This link runs beside a toy arm's forearm and keeps the gripper level, so its two pivots must be 138 mm apart. Measured outward from the arm's middle plane, the upper pivot is a 6 mm pin that turns in a bracket lying from 9.4 to 11.9 mm; the pin must stand fast in the link, ends at 7.6 mm and has a pilot for a 2.6 mm screw in its end. The lower pivot is a fixed 8 mm sleeve whose flange is at 16.1 mm, and a wrist plate reaching out to 12.6 mm sweeps under the link within 41 mm of it while the forearm points at least 5° below level, and within 48 mm when the forearm is at its highest, about 6° above level. The pull is about 4 N with the gripper loaded, children will handle it, and 50,000 are needed a year.

The bracket keeps the upper end inside 9.4 mm, and the wrist plate keeps the lower end outside 12.6 mm. So the bar steps outward on its way. The upper part lies at 4.9 to 9.1 mm, the lower at 12.9 to 15.9 mm, which leaves 0.3 mm to the bracket and to the plate. The step is complete 49.5 mm before the lower pivot. At 43.5 mm it would clear the plate while the forearm points at least 5° below level, but with the forearm at its highest the plate reaches 48 mm and would run about 4.5 mm into the step. At 49.5 mm the plate passes with 1.5 mm to spare.

The pull acts 7.4 mm out of line between the two ends: 4 × 7.4 = 30 N mm. On the lower bar, 9.6 × 3 mm, that bends with about 2 MPa, so handling matters more than the load, and moulded ABS is ample.

The upper bar is 10 mm wide and 4.2 mm deep, but it is grooved into five ribs on a 1.4 mm floor, which keeps it stiff and lets it cool evenly. The pin sits 1.5 mm deep in a seat and is drawn in by a screw from behind. The lower hole is 8.2 mm. Four short fins stand behind the upper pivot.

CAD program (OpenSCAD, mm):

```openscad
// Front rod.

$fn = 96;

DRAFT = 0.6;
LEAD_IN = 0.3;
PLAY = 0.1;
CLEAR = 1.4;
FOREARM = 138;
BAR_N = [4.9, 9.1];
FORK_N = [12.9, 15.4];
PIVOT_R = 3;
PIVOT_SUNK = 1.5;
eps = 0.01;

back = BAR_N[0];
face = BAR_N[1];
low = FORK_N[0];
high = FORK_N[0] + 3;

function drafted(z0, z1) = abs(z1 - z0) * tan(DRAFT);

module block(x0, x1, y0, y1, z0, z1) {
    translate([x0, y0, z0]) cube([x1 - x0, y1 - y0, z1 - z0]);
}

// A block that narrows upward by the draft.
module drafted_block(x0, x1, y0, y1, z0, z1) {
    size = [x1 - x0, y1 - y0];
    inset = 2 * drafted(z0, z1);
    translate([(x0 + x1) / 2, (y0 + y1) / 2, z0])
        linear_extrude(z1 - z0, scale = [1 - inset / size[0], 1 - inset / size[1]])
            square(size, center = true);
}

// A profile in (x, z), extruded across the link.
module across(profile) {
    rotate([90, 0, 0]) linear_extrude(20, center = true) polygon(profile);
}

// A hole with a lead-in at its mouth.
module hole(radius, mouth, bottom) {
    way = bottom > mouth ? 1 : -1;
    rotate_extrude() polygon([
        [0, mouth - way * eps],
        [radius + LEAD_IN, mouth - way * eps],
        [radius + LEAD_IN, mouth],
        [radius, mouth + way * LEAD_IN],
        [radius, bottom],
        [0, bottom]
    ]);
}

// The gaps between the ribs of a ribbed bar.
module grooves(x0, x1, width, ribs, face, depth) {
    gap = (width - 1.1 * ribs) / (ribs - 1);
    for (k = [0 : ribs - 2]) {
        y = -width / 2 + 1.1 + k * (gap + 1.1);
        block(x0, x1, y, y + gap, face - depth, face + eps);
    }
}

// The seat of a pivot pin in the rear link of a joint, with the hole for its screw.
module pivot_seat() {
    hole(PIVOT_R + 0.05, face, face - PIVOT_SUNK);
    translate([0, 0, back - eps]) cylinder(r = CLEAR, h = face - PIVOT_SUNK - back + 2 * eps);
}

difference() {
    union() {
        drafted_block(0, 82.5, -5, 5, back, face);
        translate([0, 0, back])
            cylinder(r1 = 5.4, r2 = 5.4 - drafted(back, face), h = face - back);
        for (y = [-3.3, -1.1, 1.1, 3.3])
            block(-10, -4, y - 0.55, y + 0.55, back, back + 2.5);

        // the step ends 49.5 before the lower pivot; the wrist plate reaches 48
        intersection() {
            across([[81, back], [83.5, back], [88.5, low], [88.5, high], [86.5, high], [81, face - 1]]);
            drafted_block(74, 94, -4.98, 4.98, back, high);
        }

        block(87.5, FOREARM, -4.8, 4.8, low, high);
        translate([FOREARM, 0, low]) cylinder(r = 6.2, h = high - low);
    }
    grooves(12, 80, 9.9, 5, face, 2.8);
    pivot_seat();
    translate([FOREARM, 0, 0]) hole(4 + PLAY, low, high + eps);
}
```
